Inside a backup power module, the solder side of a live circuit board faces a bare metal panel. Design the piece that keeps them apart.

Datum: the panel's inner face; connector end y = 0; centreline x = 0.

- The board's solder face is 2.4 mm from the panel; solder tails stand 0.8 mm off the board.
- The panel is flat to x = ±34. It has an opening 52.4 wide from y = 0 to 7, through which a finger or loose screw could reach the solder side. Close that gap, without pressing on the board.
- Round posts of 4.2 diameter stand at (±30, 3), (−31.75, 78.3) and (31.75, 66.9).
- Another wall seats on the panel from y = 96.2.
- A soft pad presses on the middle with up to 15 N. Take no more than 0.4 mm of height there.
- Up to 13.8 V; air to 55 °C; must not feed a flame.
- 3,000 a year.

A film is enough for 13.8 V, and it leaves room for the solder tails. I use 0.25 mm flame-retardant polycarbonate with adhesive on the panel side, die-cut flat. The tails then stay 1.35 mm from the film.

The sheet is 62 mm wide and runs from y = 8 to 95, which keeps it behind the opening and 1.2 mm short of the rear wall. The two posts near the sides would overlap its edges, so 6 mm long notches clear them by 0.9 mm.

The front edge is folded toward the board as a flap. It reaches 2.2 mm from the panel, so it closes the 2.4 mm gap to 0.2 mm without touching the board. Polycarbonate takes this fold over a warm former, with a 0.3 mm inside radius. The corners are rounded by 1 mm.

The part in CadQuery (millimetres):

```python
"""Insulator, panel side up: the panel's inner face is at z = FILM_T, and the board lies below."""

import cadquery as cq

SHEET = 0.6
CORNER_R = 1
SIDE_Y = (14, 90.6)
EDGE_POSTS = [(-31.75, 78.3), (31.75, 66.9)]
STANDOFF_L = 3
FILM_W, FILM_Y, FILM_L, FILM_T, FILM_CLEAR = 62, 8, 87, 0.25, 3
FLAP_H, FLAP_R = STANDOFF_L - SHEET - 0.2, 0.3  # the film's front edge, folded to the board, shuts off the solder side


def film_outline(front):
    """The insulator seen from above, from y = front to its rear edge."""
    rear = FILM_Y + FILM_L
    return (
        cq.Sketch()
        .push([(0, (front + rear) / 2)])
        .rect(FILM_W, rear - front)
        .reset()
        .push(EDGE_POSTS)
        .rect(2 * FILM_CLEAR, 2 * FILM_CLEAR, mode="s")
        .reset()
        .vertices()
        .fillet(CORNER_R)
        .reset()
    )


front = FILM_Y + FILM_T + FLAP_R
film = cq.Workplane("XY").placeSketch(film_outline(front)).extrude(FILM_T)

flap = (
    cq.Workplane("YZ")
    .moveTo(FILM_Y, FILM_T - FLAP_H)
    .lineTo(FILM_Y, -FLAP_R)
    .tangentArcPoint((front, FILM_T), relative=False)
    .lineTo(SIDE_Y[0], FILM_T)
    .lineTo(SIDE_Y[0], 0)
    .lineTo(front, 0)
    .tangentArcPoint((FILM_Y + FILM_T, -FLAP_R), relative=False)
    .lineTo(FILM_Y + FILM_T, FILM_T - FLAP_H)
    .close()
    .extrude(FILM_W / 2, both=True)
    .edges("|Y and <Z")
    .fillet(CORNER_R)
)

result = film.union(flap)
```
